The rear half of a robot's forearm is to be designed: a link 330 mm long between the elbow's output ring and the wrist fork. From the rear face, the ring offers a Ø111.9 step 4 mm high, eight M6 threads on a 124 mm circle and a 6 mm pin at 62 mm. At 325 mm the fork offers the flat top of a Ø99.96 boss, 5.3 mm high, with eight M8 threads on 64 mm and a 6 mm pin at 42 mm; its neck is Ø115. A 2 mm slot on the elbow, a quarter turn clockwise from the pins as seen from behind, marks the zero of the forearm's roll, and the link needs a slot in line with it. A Ø23 bundle of cables runs through, in a guide that needs a Ø48 seat at the fork. Weight bends the rear end with 460 N m, and a crash may bring 2900. Every kilogram loads the shoulder. The link stands in splashed coolant, and 300 are built a year.

Light and stiff means a thin tube, and the two unequal ends suggest a casting. It is A356, sand cast lying round one core, heat treated to T6 outside, and milled at the ends only.

The wall is 7 mm, and thickens to 10 at the fork. The outside grows from Ø95 behind the rear flange to Ø115 at the fork. The narrow end is the worst section: 2900 N m / (π / 32 × (95⁴ − 81⁴) / 95) = 73 MPa even without ribs, well under the alloy's yield.

The rear flange is Ø142 to take the ring's screws. They lie far outside the tube, so four ribs, about 7.5 mm thick and widening to 15, carry the load out to them. A crash is more than these screws can clamp: tightened to 9 N m, which spares the alloy under their heads, each holds 9 kN, and the outermost is asked for 4 × 2900 / (8 × 0.124) = 11.7 kN. The joint then opens for a moment, though an M6 of class 12.9 bears 19.5 kN. After a crash the eight screws are renewed and the joint is sealed afresh.

At the fork the screws go in from inside, which keeps the outside smooth. Their heads need Ø77, and the hollow is Ø80 at the rear, so they and a long key pass. A Ø80 back-facing gives them a flat seat. The tube bears on the boss alone, for its recess is 5 mm deep and leaves a gap of 0.3 mm round the boss. Flange sealant fills that gap and coats the rear face, to keep the coolant out.

The part in FreeCAD (millimetres):

```python
"""Forearm tube. It lies along x, which counts from the wrist's centre: the rear face is at x = 800, the fork's end at 470, and the top of the fork's boss at 475."""

import math
import FreeCAD as App
import Part
from FreeCAD import Vector

STOCK, DRAFT = 2.5, 1  # machining stock and draft of the castings
MARK = 2  # width of a zero mark
CLEAR = {8: 9}
POINT = 0.18  # height of a drill's point, in diameters
ORIGIN, X_AXIS = Vector(0, 0, 0), Vector(1, 0, 0)


def circle(pcd, count):
    """A bolt circle; it straddles the centre lines."""
    angles = [math.radians(180 / count + 360 * k / count) for k in range(count)]
    return [(pcd / 2 * math.cos(a), pcd / 2 * math.sin(a)) for a in angles]


def turned(profile, at=(0, 0)):
    """Revolves corners (diameter, x) about an axis along x; at gives its y and z."""
    points = [Vector(x, at[0] + d / 2, at[1]) for d, x in profile]
    face = Part.Face(Part.makePolygon(points + [points[0]]))
    return face.revolve(Vector(0, *at), X_AXIS, 360)


def rod(d, start, end, at=(0, 0)):
    return Part.makeCylinder(d / 2, end - start, Vector(start, *at), X_AXIS)


def seat(level, into, d, depth, lead=0.5):
    """A round machined recess with a lead; into is the sense along x that points into the metal."""
    return turned([(0, level), (d + 2 * lead, level), (d, level + into * lead), (d, level + into * depth), (0, level + into * depth)])


def reamed(level, into, at, d, depth):
    """A reamed blind hole from level into the metal."""
    pilot, bottom = d - 0.2, depth + 1
    profile = [(0, 0), (d, 0), (d, depth), (pilot, depth), (pilot, bottom), (0, bottom + POINT * pilot)]
    return turned([(width, level + into * x) for width, x in profile], at)


def zero_mark(level, start, end, depth):
    """A slot in the face at level, open at the rim."""
    floor, half = level - depth, MARK / 2
    arc = Part.Arc(Vector(floor, start, half), Vector(floor, start - half, 0), Vector(floor, start, -half)).toShape()
    sides = Part.makePolygon([
        Vector(floor, start, -half), Vector(floor, end + half, -half),
        Vector(floor, end + half, half), Vector(floor, start, half)])
    return Part.Face(Part.Wire([arc, *sides.Edges])).extrude(Vector(depth + 0.5, 0, 0))


ROOT_FACE, ROOT_PILOT, ROOT_BOLTS, ROOT_DOWEL = 800, 112, circle(124, 8), (0, 62)
SEAM = 470
SEAM_PILOT = 100
SEAM_BORE = 48
SEAM_BOLTS = circle(64, 8)
SEAM_DOWEL = (0, 42)
ROOT_D, ROOT_FLANGE, NECK_D, TUBE_WALL, SEAM_FLANGE = 142, 21, 115, 7, 22
TUBE = [(SEAM - STOCK, NECK_D), (500, 113.5), (555, 107), (620, 103.5), (700, 100), (ROOT_FACE - ROOT_FLANGE, 95)]  # x, diameter
RIB_START, RIB_THICK, ROOT_BLEND = 640, (7, 15), 6
SEAM_SEAT = SEAM + SEAM_FLANGE


def tube_profile(rows, less):
    """The half section under a smooth line through rows."""
    points = [Vector(x, d / 2 - less, 0) for x, d in rows]
    spline = Part.BSplineCurve()
    spline.interpolate(points)
    sides = Part.makePolygon([points[-1], Vector(points[-1].x, 0, 0), Vector(points[0].x, 0, 0), points[0]])
    return Part.Face(Part.Wire([spline.toShape(), *sides.Edges]))


def make_rib():
    """The rib on the +z side."""
    front = ROOT_FACE - ROOT_FLANGE
    start, end = Vector(RIB_START, -10, 50), Vector(front + 1, -10, ROOT_D / 2 - 0.6)
    arc = Part.Arc(start, Vector(715, -10, 57.5), end).toShape()
    sides = Part.makePolygon([end, Vector(front + 1, -10, 40), Vector(RIB_START, -10, 40), start])
    rib = Part.Face(Part.Wire([arc, *sides.Edges])).extrude(Vector(0, 20, 0))

    # the drafted flanks, which also spread toward the flange
    thin, thick = [t / 2 + 0.5 for t in RIB_THICK]
    x1, x2, z1, z2 = RIB_START - 5, front + 5, 35, 75
    spread = math.atan((thick - thin) / (x2 - x1))
    lean = (z2 - z1) * math.tan(math.radians(DRAFT)) / math.cos(spread)
    flank = Part.Face(Part.makePolygon([
        Vector(x1, thin, z1), Vector(x2, thick, z1), Vector(x2, thick - lean, z2),
        Vector(x1, thin - lean, z2), Vector(x1, thin, z1)]))
    keep = flank.extrude(Vector(0, -30, 0))
    return rib.common(keep).common(keep.mirror(ORIGIN, Vector(0, 1, 0)))


def tube_outside():
    front = ROOT_FACE - ROOT_FLANGE
    flange = turned([(0, front - 1.5), (ROOT_D, front + 0.5), (ROOT_D, ROOT_FACE + STOCK), (0, ROOT_FACE + STOCK)])
    flange = flange.makeFillet(1, [e for e in flange.Edges if abs(e.CenterOfMass.x - front - 0.5) < 0.01])
    tube = tube_profile(TUBE, 0).revolve(ORIGIN, X_AXIS, 360).fuse(flange).removeSplitter()
    root = [e for e in tube.Edges if abs(e.CenterOfMass.x - front) < 2 and 80 < e.BoundBox.YLength < ROOT_D - 10]
    tube = tube.makeFillet(ROOT_BLEND, root)
    rib = make_rib()
    return tube.fuse([rib.rotated(ORIGIN, X_AXIS, 90 * k) for k in range(4)]).removeSplitter()


def tube_room():
    room = tube_profile([(SEAM_SEAT + STOCK, 108), *TUBE[2:]], TUBE_WALL).revolve(ORIGIN, X_AXIS, 360)
    core = turned([(0, SEAM - 15), (42, SEAM - 15), (42, 700), (80, 760), (80, ROOT_FACE + 15), (0, ROOT_FACE + 15)])
    return [room, core]


TUBE_CUTS = [
    rod(ROOT_D + 6, ROOT_FACE, ROOT_FACE + STOCK + 1),
    seat(ROOT_FACE, 1 * -1, ROOT_PILOT, 5),
    reamed(ROOT_FACE, -1, ROOT_DOWEL, 6, 9),
    zero_mark(ROOT_FACE, ROOT_D / 2 - 2, ROOT_D / 2 + 1, 4),
    rod(NECK_D + 6, SEAM - STOCK - 1, SEAM),
    seat(SEAM, 1, SEAM_PILOT, 5),
    seat(SEAM + 5, 1, SEAM_BORE, SEAM_FLANGE - 2),
    rod(80, SEAM_SEAT, SEAM_SEAT + 4),
    *[rod(CLEAR[8], SEAM + 5, SEAM_SEAT + 1, spot) for spot in SEAM_BOLTS],
    reamed(SEAM + 5, 1, SEAM_DOWEL, 6, 9)]

ROOT_SEAT = ROOT_FACE - ROOT_FLANGE
ROOT_SCREWS = [
    turned([(0, ROOT_SEAT - 1), (10.6, ROOT_SEAT - 1), (10.6, ROOT_SEAT + 9), (7, ROOT_SEAT + 9), (7, ROOT_FACE), (0, ROOT_FACE)], spot)
    for spot in ROOT_BOLTS]

tube = tube_outside()
for tool in [*tube_room(), *TUBE_CUTS, *ROOT_SCREWS]:
    tube = tube.cut(tool)

result = tube.removeSplitter()
Part.show(result)
```
